Three round windows on each diving housing, two for lamps and one to look through, need a clamping ring that wet hands can undo. That makes 30 a year, all to one drawing.

Take the window's seat as datum. The mount behind it has an external M52 x 1.5 thread from the seat to 6.5 mm behind it, then a groove, then a neck of 56 mm diameter that starts at 9 mm. The glass is 50 x 5 mm and lies loose on the seat over a soft O-ring. The ring must centre the glass and press it down until it touches the seat. The clear view is 38 mm across.

At depth the water holds the glass; in air only this ring does. Sea water, and up to 60 °C at the lamps.

PVC stands sea water and 60 °C, and turns easily from tube or rod. The load is only the O-ring's push, so thin walls will do.

- A 3 mm lip with a 38 mm opening covers 6 mm of the glass all round and leaves the full view. Its outer edge is rounded by 4 mm.
- Behind the lip, a land of 50.2 mm diameter and 2 mm length centres the glass.
- A relief of 52.4 mm follows, so that the M52 thread can be cut to its full depth where the mount's thread begins.
- The ring ends 8.5 mm behind the seat. That leaves 0.5 mm to the neck, so it tightens on the glass and not on the neck.
- The outside is 57 mm, with 24 flutes 0.7 mm deep for wet fingers. Under a flute the relief leaves 1.6 mm of wall, the thinnest place.

The part in OpenSCAD (millimetres):

```openscad
// Bezel. The window's seat lies at z = -18, and z rises from the glass toward the mount's neck.

$fn = 192;
eps = 0.01;

NECK_L = 9;
NOSE_L = 18;
NOSE_THREAD = 52;
WINDOW_T = 5;
WINDOW_PILOT = 50.2;
WINDOW_PILOT_L = 2;
BEZEL_D = 57;
BEZEL_OPENING = 38;
BEZEL_LIP = 3;
BEZEL_FLUTES = 24;
BEZEL_FLUTE_D = 4;
BEZEL_FLUTE_DEPTH = 0.7;
BEZEL_FRONT = -NOSE_L - WINDOW_T - BEZEL_LIP;
BEZEL_REAR = -NECK_L - 0.5;
BEZEL_FRONT_R = 4;
BEZEL_REAR_R = 0.5;
BEZEL_RELIEF_D = NOSE_THREAD + 0.4;
BEZEL_RELIEF_Z = BEZEL_FRONT + BEZEL_LIP + WINDOW_PILOT_L;

// Diameters and heights, from front to rear
BEZEL_OUTSIDE = concat(
    [for (i = [0:24]) let (a = -90 + i * 90 / 24)
        [BEZEL_D - 2 * BEZEL_FRONT_R * (1 - cos(a)), BEZEL_FRONT + BEZEL_FRONT_R * (1 + sin(a))]],
    [for (i = [0:24]) let (a = i * 90 / 24)
        [BEZEL_D - 2 * BEZEL_REAR_R * (1 - cos(a)), BEZEL_REAR - BEZEL_REAR_R * (1 - sin(a))]]
);
BEZEL_INSIDE = [
    [BEZEL_OPENING + 2, BEZEL_FRONT],
    [BEZEL_OPENING, BEZEL_FRONT + 1],
    [BEZEL_OPENING, BEZEL_FRONT + BEZEL_LIP],
    [WINDOW_PILOT, BEZEL_FRONT + BEZEL_LIP],
    [WINDOW_PILOT, BEZEL_RELIEF_Z],
    [BEZEL_RELIEF_D, BEZEL_RELIEF_Z],
    [BEZEL_RELIEF_D, -NOSE_L],
    [NOSE_THREAD, -NOSE_L],
    [NOSE_THREAD, BEZEL_REAR]
];

// The face that a turned piece is revolved from.
module half_section(outside, inside) {
    polygon(concat(
        [for (p = outside) [p[0] / 2, p[1]]],
        [for (i = [len(inside) - 1:-1:0]) [inside[i][0] / 2, inside[i][1]]]
    ));
}

module ring_of(count, diameter) {
    for (k = [0:count - 1])
        rotate([0, 0, k * 360 / count])
            translate([diameter / 2, 0, 0])
                children();
}

difference() {
    rotate_extrude()
        half_section(BEZEL_OUTSIDE, BEZEL_INSIDE);

    ring_of(BEZEL_FLUTES, BEZEL_D + BEZEL_FLUTE_D - 2 * BEZEL_FLUTE_DEPTH)
        translate([0, 0, BEZEL_FRONT - eps])
            cylinder(d = BEZEL_FLUTE_D, h = BEZEL_REAR - BEZEL_FRONT + 2 * eps, $fn = 96);
}
```
